A quadcopter carries a tilting box under its floor, and one spacer is needed between the floor and the box's pivot leaf. Measure x toward the tail from the rotors' centre. The floor is 44 mm wide. Screw heads 5.7 mm across and 1.65 high stand out below it at (-22.2, ±15.2) and (-52.7, ±15.2), and the rear arms begin at x = 55.5. M3 screws join leaf, spacer and floor at (-28.5, ±8) and (-39.5, ±8), and a cable tie runs round it at x = 11.2. The pivot axis lies at x = -15, 3.7 mm below the spacer. The box's roof is 16.5 mm under that axis and reaches 37 mm ahead of it, where its edge is rounded by 1.5 mm; the box tilts tail down by at least 30° and should then be stopped. At the small end of its tilt a steel tab, 6 x 2 mm, bears on the spacer from below at (50, 15), with up to 35 N in a hard landing.

Thickness comes from the tilt. At 35.6° the box's front edge rises to 7.5 mm above the pivot axis. With a 7 mm spacer that is 3.2 mm below the floor, 1.5 clear of the front screw heads; at 5 mm it would hit them.

The plate runs from x = -49.5, just behind those heads, to 54.5, just ahead of the arms. Its front lower edge, rounded by 1.5 mm, is where the roof comes to rest at 35.6°, and its rear end backs the tab.

At 104 x 44 x 7 mm, pine weighs about 16 g; aluminium would weigh 86. The tab presses with 35 / 12 = 2.9 MPa, near pine's limit across the grain, so a hard landing may leave a dent.

Two 7 mm holes fit over the rear screw heads and locate the plate, and four 3.4 mm holes pass the leaf's screws. It is routed from a planed board in one set-up.

The part in build123d (millimetres):

```python
"""Adapter plate."""

from build123d import *

SIDES = (-1, 1)
M3_CLEAR = 3.4
HALF_W = 22
STACK_X = -37.5
STACK_PITCH = 30.5
STACK_HOLES = [(sx * STACK_PITCH / 2, sy * STACK_PITCH / 2) for sx in SIDES for sy in SIDES]
WOOD_FRONT, WOOD_T, WOOD_CORNER, WOOD_EDGE = -49.5, 7, 3, 1.5
WOOD_REAR, WOOD_POCKET_D = 54.5, 7
PIVOT_LEAF_HOLES = [(-x, y) for x in (13.5, 24.5) for y in (-8, 8)]
PIVOT_X = -15
WOOD_HOLES = [(PIVOT_X + x, y) for x, y in PIVOT_LEAF_HOLES]
WOOD_POCKETS = [(STACK_X + x, y) for x, y in STACK_HOLES if x > 0]


def wood_outline():
    with BuildSketch() as outline:
        with Locations(((WOOD_FRONT + WOOD_REAR) / 2, 0)):
            RectangleRounded(WOOD_REAR - WOOD_FRONT, 2 * HALF_W, WOOD_CORNER)
    return outline.sketch


with BuildPart() as plate:
    extrude(wood_outline(), amount=-WOOD_T)
    fillet(plate.edges().group_by(Axis.Z)[0], WOOD_EDGE)
    with Locations(*WOOD_HOLES):  # the leaf's screws pass through to the floor plate
        Hole(M3_CLEAR / 2)
    with Locations(*WOOD_POCKETS):  # round the stack's screw heads, which locate it
        Hole(WOOD_POCKET_D / 2)

result = plate.part
```
